A slide switch hangs under a circuit board inside a toy's closed box. A child must work it from underneath, and small fingers and crumbs should stay out.

Datum: the inner face of the box's floor.
- The floor is 1.5 mm thick, with a slot of 5.8 x 4.0 mm under the switch, its long side along the travel.
- The switch's underside is 3.8 mm above the datum. Its knob, 1.5 mm square, hangs down to 1.8 mm and travels 2 mm. The switch has its own end stops.
- Free floor around the slot's middle: 16 mm along the travel, 12 mm across.
- Below the box, up to 2.9 mm may stand out before ground clearance suffers.
- It is dropped in from above before the board goes in, and nothing else may be needed to hold it.
- 100,000 a year.

The piece lies loose on the floor, and the board above traps it. A plate of 11 x 6.4 x 1.2 mm covers the slot at both ends of the travel, with at least 1.6 mm to spare lengthwise and 1.2 mm across.

Below the plate a thumb piece of 3 x 3.6 mm passes through the slot and stands out 0.8 mm, enough for a fingertip. It has 0.4 mm left at each end of the travel, so the switch's own stops end the stroke.

Above the plate a cup rises to 3.6 mm, 0.2 under the switch. Its square pocket is 1.65 mm wide for the 1.5 mm knob, and deep enough that the knob doesn't touch the bottom. The floor keeps the piece from dropping off the knob.

Moulded in ABS and parted in the plate, it needs no slides: cup and thumb piece point in opposite directions along the pull.

The model, in CadQuery:

```python
"""Slider. Stands on the floor of the box; its thumb piece passes through, and its cup takes the switch's knob."""

import cadquery as cq

DRAFT = 1
BOX_H = 11.9
WALL = 1.5
FLOOR = BOX_H - WALL
BOARD_Z = -3
SWITCH_SIZE = (8.5, 3.7, 3.6)
KNOB_W = 1.5
KNOB_L = 2
SLIDER_SIZE = (11, 6.4, 1.2)
THUMB_SIZE = (3, 3.6)

top = BOARD_Z - SWITCH_SIZE[2] + FLOOR - 0.2

base = cq.Workplane("XY").box(*SLIDER_SIZE, centered=(True, True, False))
outline = cq.Sketch().rect(4, 4).vertices().fillet(0.6)
cup = cq.Workplane("XY").placeSketch(outline).extrude(top, taper=DRAFT)
thumb = cq.Workplane("XY").rect(*THUMB_SIZE).extrude(-WALL - 0.8)
knob = (
    cq.Workplane("XY")
    .workplane(offset=top)
    .rect(KNOB_W + 0.15, KNOB_W + 0.15)
    .extrude(-KNOB_L - 0.2)
)

result = base.union(cup).union(thumb).cut(knob)
```
